A ball on a post holds up one corner of an optical platform. The post needs a mount on the moving rail of a slide that is inclined at 30°. That mount is your part, 450 a year.

Datum: middle of the rail's top face, x up the slope, z square to it. The rail is 60 mm long and 11.2 wide, with M3 threads at x = ±7.5 and ±22.5.

A flat steel foot, 16.5 × 9 × 1.5 mm, lies at z = 9.5 from x = −19 to −2.5. It has two M1.6 screws at x = −5, y = ±2. The post goes through it at x = −15.5 with an M3 stud that reaches 4 mm below the foot. The ball's centre is 12.7 mm above the foot's underside.

The ball brings up to 6 N along z and 3.5 N across. The rail's screws go in before the foot. Room air; the part moves, so keep it light.

The side load makes a moment of 3.5 × 22.2 = 78 N·mm at the rail, which is small. So the part can be a narrow aluminium 6061-T6 block, milled, 11 mm wide and within the rail's width.

It has two heights. The step under the foot is 9.5 mm high and exactly as long as the foot. On each side of it the block drops to 6 mm, where an M3 screw goes into the rail at x = −22.5 and 7.5. These are 30 mm apart, one on each side of the post. Their heads are sunk with 2 mm of metal below, and they stand clear of the foot.

The step has a blind M3 thread, 4.8 mm deep, for the 4 mm of stud, and two M1.6 threads for the foot. None of them reaches the rail.

Two 1.6 mm holes cross the block from side to side.

The part in FreeCAD (millimetres):

```python
"""Carrier."""

from math import radians, tan
import FreeCAD as App
import Part
from FreeCAD import Vector

JACKPOST = 2.18
CLEAR = {1.6: 1.8, 2: 2.4, 2.5: 2.9, 3: 3.4, 6: 6.6}
BORE = {1.6: 3.4, 2.5: 5, 3: 6}
PITCH = {1.6: 0.35, 2: 0.4, JACKPOST: 0.454, 2.5: 0.45, 3: 0.5}
GRIP, THREAD = 2, 4.8  # metal under a sunk head; depth of a blind thread
RAIL_HOLES = (-22.5, -7.5, 7.5, 22.5)
END_THREAD = 3.7
BACK_HOLE_D = 1.6
CARRIER_X, CARRIER_W, CARRIER_H = (-29, 11.5), 11, 6
STEP_X, STEP_H, CARRIER_HOLES, CARRIER_HOLE_Z = (-19, -2.5), 9.5, (-18, -7), 2.2
CARRIER_SCREWS = RAIL_HOLES[::2]
FOOT_SCREWS = [(-5, -2), (-5, 2)]
POST_X = -15.5
STUD = 3


def blind(d, depth, tapped=True, point=140):
    """A blind hole below z = 0 with its drill point; under a thread or a reamed seat the core runs two pitches on."""
    pitch = PITCH[d] if tapped else 0
    core, floor = (d - pitch) / 2, -depth - 2 * pitch
    tip = core / tan(radians(point / 2))
    hole = Part.makeCylinder(d / 2, depth, Vector(0, 0, -depth))
    drill = Part.makeCylinder(core, -floor, Vector(0, 0, floor))
    cone = Part.makeCone(0, core, tip, Vector(0, 0, floor - tip))
    return hole.multiFuse([drill, cone]).removeSplitter()


m16, m3 = blind(1.6, END_THREAD), blind(STUD, THREAD)

base, step = [
    Part.makeBox(x1 - x0, CARRIER_W, height, Vector(x0, -CARRIER_W / 2, 0))
    for (x0, x1), height in ((CARRIER_X, CARRIER_H), (STEP_X, STEP_H))
]
carrier = base.fuse(step).removeSplitter()

holes = [
    Part.makeCylinder(BACK_HOLE_D / 2, CARRIER_W, Vector(x, -CARRIER_W / 2, CARRIER_HOLE_Z), Vector(0, 1, 0))
    for x in CARRIER_HOLES
]
for x in CARRIER_SCREWS:
    holes.append(Part.makeCylinder(CLEAR[3] / 2, CARRIER_H, Vector(x, 0, 0)))
    holes.append(Part.makeCylinder(BORE[3] / 2, CARRIER_H - GRIP, Vector(x, 0, GRIP)))
for x, y in FOOT_SCREWS:
    holes.append(m16.translated(Vector(x, y, STEP_H)))
holes.append(m3.translated(Vector(POST_X, 0, STEP_H)))

for hole in holes:
    carrier = carrier.cut(hole)

result = carrier
Part.show(result)
```
